- Job: stiffen a robot's 5 mm deck ahead of its arm, and carry two electrical units. 60 a year.
- Datum: deck underside, robot centreline, and the rib's mid-plane, which runs across the robot.
- Deck: countersunk holes for M6 on the mid-plane, 43 and 148 mm to each side.
- Load: the arm presses down with up to 1,500 N at the centreline; the outer holes carry it.
- Behind the rib: a connector centred 95 mm left and a relay 95 mm right. Each has two M4 threads, 36 mm apart, 16 mm below the deck.
- Three thin cables cross it 20 mm left of centre, 17 mm below the deck.
- Room: 162 mm to each side, 15 mm forward of the mid-plane, 45 mm down, but only 33 mm down from 18 to 45 mm left of centre, where cable looms pass under, and 35 mm down from 8 to 44 mm right of centre, where the motor that turns the arm lies.
- Dry, inside a sealed hull.

The rib is a beam on edge, 296 mm between its outer screws. The load bends it by 1,500 × 0.296 / 4 = 111 N m at the middle. I make it 12 mm thick, so that an M6 thread fits into its top edge, and 32 mm deep.

The full section has 2,050 mm³, which gives 54 MPa. The weakest place is at the inner M6 holes, which cut some 20 mm down from the loaded edge. There 79 N m on about 1,200 mm³ makes 66 MPa, well within 5052-H32.

Laser-cut plate gives the outline in one cut, 314 mm long, which leaves 5 mm free at each end. The holes are then drilled and tapped in a jig: four M6 from above, and four 4.5 mm holes through for the connector and relay. The 14 mm cable hole sits near mid-depth, where bending stress is low.

The model, in CadQuery:

```python
"""Deck rib, in the robot's frame: x runs backward, y to the right and z up. The deck's underside is at z = 225, the centreline at y = 0 and the rib's mid-plane at x = 70."""

import cadquery as cq

HULL_TOP = 223
DECK_T = 5
GASKET_GAP = 2
UNDER_DECK = HULL_TOP + GASKET_GAP
BEAM_T, BEAM_H, BEAM_Y, RIB_X = 12, 32, 157, 70  # thickness, depth, half the length, and the mid-plane's place along the robot
BEAM_Z = UNDER_DECK - BEAM_H
DECK_SOCKET_Y = -95
RIB_WAY = (-20, 208)
RELAY_Y = 95
FOOT_PITCH = 36  # screws under each bought box
PITCH = {3: 0.5, 4: 0.7, 5: 0.8, 6: 1, 8: 1.25, 10: 1.5, 12: 1.75}  # ISO 261
CLEAR = {3: 3.4, 4: 4.5, 5: 5.5, 6: 6.6, 8: 9, 10: 11, 12: 12.5}


def about(half, middle=0):
    return (middle - half, middle + half)


rib_screws = [(0, y) for y in (*about(43), *about(148))]
deck_socket_screws = [(y, BEAM_Z + BEAM_H / 2) for y in about(FOOT_PITCH / 2, DECK_SOCKET_Y)]
relay_screws = [(y, BEAM_Z + BEAM_H / 2) for y in about(FOOT_PITCH / 2, RELAY_Y)]

# M6 x 20 screws, with their heads flush with the deck's top
thread_depth = 20 + max(1, round(1.55 * PITCH[6], 1)) - DECK_T
drill_depth = thread_depth + 3 * PITCH[6]  # the tap drill runs on for three pitches

rib = (
    cq.Workplane("XY", origin=(RIB_X, 0, BEAM_Z))
    .box(BEAM_T, 2 * BEAM_Y, BEAM_H, centered=(True, True, False))
    .faces(">Z")
    .workplane(origin=(RIB_X, 0, UNDER_DECK))
    .pushPoints(rib_screws)
    .hole(6 - PITCH[6], drill_depth)
    .faces(">Z")
    .workplane(origin=(RIB_X, 0, UNDER_DECK))
    .pushPoints(rib_screws)
    .hole(6, thread_depth)
    .faces(">X")
    .workplane(origin=(RIB_X + BEAM_T / 2, 0, 0))
    .pushPoints(deck_socket_screws + relay_screws)
    .hole(CLEAR[4])
    .faces(">X")
    .workplane(origin=(RIB_X + BEAM_T / 2, 0, 0))
    .pushPoints([RIB_WAY])
    .hole(14)
)

result = rib
```
